A cabinet door hangs on four hinges, bolted to a 65 mm front flange of 1.5 mm sheet. When the open door is pushed against its stops, the hinges try to twist that flange. This part backs it up; 600 a year are needed, for indoor use.

- It lies behind the flange and is welded to it and to both end walls, which are 1724 mm apart.
- Eight M6 hinge bolts on one vertical line, in pairs 26 mm apart. The pairs are centred 307 and 746 mm above and below mid-height.
- The side wall's inner face is 10.5 mm from the bolt line.
- Each bolt enters from inside the cabinet through a steel sleeve, 10 mm outside, 6.6 mm bore and 9 mm long. The bolt's clamping force must not crush the part.
- Load: 100 N by hand at the door's free edge, 728 mm from the hinge pins, gives 73 N·m about the vertical.

The load is a twist along the flange, so a closed section pays. A tube of 20 × 10 × 1.5 mm has a torsion constant of about 4 × 157² × 1.5 / 54 = 2,740 mm⁴ between its holes. The flange alone has 65 × 1.5³ / 3 = 73 mm⁴. The tube carries the twist to the end walls, which take it in their own planes.

S235 tube is a stock section and welds well. It only needs sawing to 1724 mm and drilling in a jig.

The width follows from the side wall: half of 20 mm fits in the 10.5 mm beside the bolt line.

Each bolt position has two different holes. The front wall has 7 mm for the M6 bolt. The rear wall has 10.5 mm, so the sleeve passes in and bears on the inside of the front wall. From there to the rear face is 8.5 mm. The 9 mm sleeve stands 0.5 mm proud, and the bolt clamps on it instead of the tube.

CAD program (FreeCAD, mm):

```python
"""Hinge rail. Backs the hinge flange, and takes the moment of the door on its stops to the end walls."""

import FreeCAD as App
import Part
from FreeCAD import Vector

HEIGHT = 1727
SHEET = 1.5  # 16 gauge, bent at a radius of one thickness
HINGE_Y = (746, 307, -307, -746)
HINGE_PITCH = 26
HINGE_RAIL, HINGE_RAIL_WALL, HINGE_RAIL_R = (20, 10), 1.5, 2  # tube EN 10305-5
HINGE_SLEEVE = (10, 6.6, 9)  # outside, bore, length; it stands proud of the rail


def rounded_bar(wide, deep, length, r):
    """Bar along y, centred on the origin, with its long edges rounded."""
    bar = Part.makeBox(wide, length, deep, Vector(-wide / 2, -length / 2, -deep / 2))
    return bar.makeFillet(r, [e for e in bar.Edges if e.BoundBox.YLength > length / 2])


HINGE_BOLT_Y = [y + s * HINGE_PITCH / 2 for y in HINGE_Y for s in (1, -1)]

(wide, deep), wall = HINGE_RAIL, HINGE_RAIL_WALL
length = HEIGHT - 2 * SHEET
rail = rounded_bar(wide, deep, length, HINGE_RAIL_R)
rail = rail.cut(rounded_bar(wide - 2 * wall, deep - 2 * wall, length, HINGE_RAIL_R - wall))
for d, side in ((7, 1), (HINGE_SLEEVE[0] + 0.5, -1)):
    for y in HINGE_BOLT_Y:
        rail = rail.cut(Part.makeCylinder(d / 2, deep, Vector(0, y, 0), Vector(0, 0, side)))

result = rail
Part.show(result)
```
